Two courses of a tapered mast shaft are butt-welded end to end, 7,900 mm above the foundation. The joint is welded from outside. This part sits inside, behind the joint, and backs the root of the weld all the way round.

- Both courses have 20 flats and an 8 mm wall. At the joint they measure 597 mm across flats inside, with folds of 100 mm inside radius. They narrow by 11 mm a metre.
- It is fixed in the lower course first; the upper course is then set over it.
- A 14 mm supply cable hangs down the shaft, 40 mm from its axis, and must stay clear.
- The finished section is dipped in molten zinc, which has to run out past this part.

After welding it stays in the shaft, in damp air. One per mast, 60 a year.

I use a flat ring of S355 plate, 8 mm thick. Centred on the joint, it gives each course 4 mm of backing.

Its outline has the shaft's twenty flats and stands 0.1 mm off the wall on each side. Over 8 mm of height the shaft narrows by only 0.04 mm a side, so a square laser-cut edge will do, sized for the narrower upper face. Folded shells vary by more than 0.1 mm, though, so the edge is ground to them at fit-up; a gap of up to 1 mm behind the weld will do. The corners have a radius of 150 mm against 100 mm in the shell. The ring thus stays about 0.7 mm clear of the folds and seats on the flats.

The bore is 496 mm, which leaves a ring about 50 mm wide and far more room than the cable needs. Such a ledge would hold back zinc when the section is lifted out at a slant. Four holes of 20 mm, 10 mm in from the edge, let most of it run past, provided that the section hangs with one of them lowest. Midway between two, the ledge would dam the zinc 50 mm deep, and none would reach a hole.

The ring is galvanised with the section.

The part in OpenSCAD (millimetres):

```openscad
// Bottom butt ring. Its underside is drawn at z = 0, which lies 7,896 mm above the foundation.

$fn = 360;
eps = 0.01;

HEIGHT = 30000;  // underside of the deck
FACETS = 20;
FACET = 360 / FACETS;
FOOT_WIDTH = 700;  // across flats
TAPER = 0.011;
WALLS = [8, 5, 4];
FOLD_R = 100;
BASE_T = 40;
TOP_T = 20;
MOUTHS = [BASE_T, 9900, 19800];  // lower end of each section
LAPS = [1050, 900];  // 1.5 widths, even where a joint seats 150 high
TIPS = [MOUTHS[1] + LAPS[0], MOUTHS[2] + LAPS[1], HEIGHT - 2 * TOP_T];
BUTTS = [7900, 15260, 24890];  // a section is two courses, since the brake is 8 m long
SLIP_GRIP = 0.02;  // a side, once the jacks have pulled a joint home
// stiffening rings
RING_W = 50;
RING_T = 8;
RING_BELOW = 60;
RING_PLAY = 0.1;
// let the zinc run past a ring
DRAIN_D = 20;
DRAINS = 4;

// From the shaft's axis to the outside of a facet.
function apothem(section, z) =
    section == 0
        ? (FOOT_WIDTH - TAPER * z) / 2
        : apothem(section - 1, z) + WALLS[section] - SLIP_GRIP;

// A ring's underside. Tip rings keep a slip joint in shape; butt rings back the weld's root.
function ring_z(section, at_tip) =
    at_tip ? TIPS[section] - RING_BELOW : BUTTS[section] - RING_T / 2;

section = 0;
at_tip = false;

outside = apothem(section, ring_z(section, at_tip) + RING_T) - WALLS[section] - RING_PLAY;

module outline() {
    fold_r = FOLD_R + RING_W;  // stands clear of the folds
    offset(r = fold_r)
        offset(delta = -fold_r)
            rotate(FACET / 2)
                circle(r = outside / cos(FACET / 2), $fn = FACETS);
}

module ring() {
    difference() {
        linear_extrude(height = RING_T)
            outline();
        translate([0, 0, -eps])
            cylinder(r = round(outside - RING_W), h = RING_T + 2 * eps);
        for (i = [0 : DRAINS - 1])
            rotate(i * 360 / DRAINS)
                translate([round(outside - DRAIN_D), 0, -eps])
                    cylinder(d = DRAIN_D, h = RING_T + 2 * eps);
    }
}

ring();
```
